- Carries the drive board and the cap's pillars in a robot's wrist joint, and passes the board's heat into the housing below.
- Lies on a flat Ø56.6 encoder housing. All angles are about the joint's axis.
- Held by three M3 countersunk screws on Ø44.8, at 45°, 125° and 278°.
- Two M3 cap-screw heads, Ø5.5, stand on the same face and circle at 20° and 180°.
- Two lead passages, 14 mm wide, open outward from radius 20 at 217° and 345°.
- Cap pillars: M3 studs 6 mm long, on Ø62 at 60°, 180° and 300°.
- Board: four M3 screws on Ø48 at 72°, 148°, 248° and 307°.
- A rubber bush for the cables needs a Ø10 seat in the middle.
- The cap's wall round it is Ø70.5 inside.
- 4,500 a year.

Everything here is a hole or an edge in one plane, so a flat laser-cut plate does the job with no tool to pay for. I choose 5052-H32, 3.42 mm thick. That gives an M3 stud nearly seven turns of thread and takes a countersunk head flush, so nothing stands up under the board.

The disc is Ø56.6, to cover the whole face below it for heat. The pillars stand outside that circle, so three ears 6.6 mm wide reach out to radius 34.3, 0.9 mm short of the cap's wall. The studs stick out 2.6 mm underneath, but beside the housing, where there is room.

Two Ø6.2 cut-outs clear the screw heads, so the plate lies flat and can come off without disturbing the encoder. The lead passages are repeated in its outline, and leads can be laid in from the side. The threads are tapped straight through the sheet.

The part in CadQuery (millimetres):

```python
"""Small carrier."""

import math
import cadquery as cq

CLEARANCE = {2: 2.4, 2.5: 2.9, 3: 3.4, 4: 4.5, 5: 5.5, 8: 9}
SUNK_HEAD = {3: (6.72, 2), 4: (8.96, 2.5), 5: (11.2, 3)}  # ISO 10642: head, key
COUNTERBORE = {3: 6.2, 4: 7.8}
BORE_RELIEF = 0.3
CUP_ANGLES = (20, 180)
CARRIER_ANGLES = (45, 125, 278)
LEAD_WAY = 14
LEAD_WAY_ROUND = 3.5
PLATE = 3.42
EAR = 6.6
BOARD_ANGLES = (72, 148, 248, 307)
CHORD_SOCKETS = dict(bus=4.3, brake=-4, encoder=-13.5)


class Small:
    """J4 to J6: strain wave gear of size 14."""

    cap_screw_r, cap_angles = 31, (60, 180, 300)
    gear_r = 35
    stator_r, casing_wall = 25, 3.3
    tube_bore = 10
    board_screw_r = 24
    motor_mouth = (-2, -13.5)

    bore_r = gear_r + BORE_RELIEF
    casing_r = stator_r + casing_wall
    cup_screw_r = stator_r - 2.6  # the motor's leads come up on this circle too
    drop_r = (casing_r + bore_r) / 2 + 1.1  # where leads go down between drive and housing


def polar(r, angle):
    return r * math.cos(math.radians(angle)), r * math.sin(math.radians(angle))


def circle_of(r, angles):
    """Places on a bolt circle."""
    return [polar(r, a) for a in angles]


def on_circle(r, y, side=1):
    return side * math.sqrt(r * r - y * y), y


def lead_way_angles(s):
    """One way for the motor's leads, one for those of brake and encoders."""
    spots = (on_circle(s.cup_screw_r, s.motor_mouth[1], -1),
             on_circle(s.drop_r, (CHORD_SOCKETS["brake"] + CHORD_SOCKETS["encoder"]) / 2))
    return [round(math.degrees(math.atan2(y, x))) % 360 for x, y in spots]


def lead_way_floor(s):
    return s.stator_r - 5


def carrier(s):
    """It lies on the encoder housing, and holds the drive board, the cable bush and the cap's pillars."""
    ears = (
        cq.Workplane("XY")
        .polarArray(s.cap_screw_r - 5, s.cap_angles[0], 360, len(s.cap_angles))
        .slot2D(10 + EAR, EAR)
        .extrude(PLATE)
    )
    plate = cq.Workplane("XY").circle(s.casing_r).circle(s.tube_bore / 2).extrude(PLATE).union(ears)

    lead_way = (
        cq.Workplane("XY")
        .box(20, LEAD_WAY, PLATE, centered=(False, True, False))
        .edges("|Z")
        .fillet(LEAD_WAY_ROUND)
        .translate((lead_way_floor(s), 0, 0))
    )
    for angle in lead_way_angles(s):
        plate = plate.cut(lead_way.rotate((0, 0, 0), (0, 0, 1), angle))

    return (
        plate.faces(">Z")
        .workplane(origin=(0, 0, 0))
        # round the heads of the encoder housing's screws
        .pushPoints(circle_of(s.cup_screw_r, CUP_ANGLES))
        .hole(COUNTERBORE[3])
        .pushPoints(circle_of(s.cup_screw_r, CARRIER_ANGLES))
        .cskHole(CLEARANCE[3], SUNK_HEAD[3][0], 90)
        .pushPoints(circle_of(s.cap_screw_r, s.cap_angles) + circle_of(s.board_screw_r, BOARD_ANGLES))
        .hole(3)
    )


result = carrier(Small)
```
